Each corner of a delivery robot's deck glows blue to show what the robot is doing. The light comes through a window in a rounded steel band, and this piece closes the window from behind.
- Band: inner radius 92.8 mm at the corner, over 90°, then straight. It is 34 mm high, with the deck lying on its upper edge.
- Window: 22 mm high, spanning 68° in the middle of the corner, with round ends; its middle is 16.2 mm below the deck.
- Light: a flexible COB LED strip, its LEDs close together in one line, 10 mm high and 1 W, lies against the back of this piece. Single LEDs should not be seen.
- Splashes must not get in through the window.
- Indoors, -10 to 45 °C.
- 1,200 a year.

It has to follow the band's curve closely, since any gap would let in water and show as a dark edge. Diffusing acrylic does that well: it spreads the strip's light, is laser cut flat as a simple strip, and takes the radius when bent hot over a form. For 1,200 a year a form is cheap, and an injection mould would be a large outlay for so plain a shape.

The outer radius is 92.7 mm, 0.1 less than the band's, which leaves room for a thin bond line. The lens is 3 mm thick.

It laps the window on every side, and the bond sits on that lap. At 30 mm high it has 4 mm above and below and still clears the deck by 1.2 mm. Its arc is 82°, 7° past each end of the window, or about 11 mm. It ends before the corner does, so it is one constant curve with no straight ends to form.

The part in build123d (millimetres):

```python
"""Corner lens, about the centre of the corner's radius; z = 0 is the window's middle, 16.2 mm below the deck."""

from build123d import *

SKIN = 1.21  # 18 gauge: the band's sheet
DECK_R = 95
BAND_R = DECK_R - 1
LENS_T, LENS_H, LENS_ARC = 3, 30, 82  # the lens laps the window
TAPE = 0.1  # bond line
radius = BAND_R - SKIN - TAPE
thickness = LENS_T
height = LENS_H
arc = LENS_ARC

with BuildPart() as strip:
    with BuildSketch(Plane.XZ.rotated((0, 0, -arc / 2))):
        with Locations((radius - thickness / 2, 0)):
            Rectangle(thickness, height)
    revolve(axis=Axis.Z, revolution_arc=arc)

result = strip.part
```
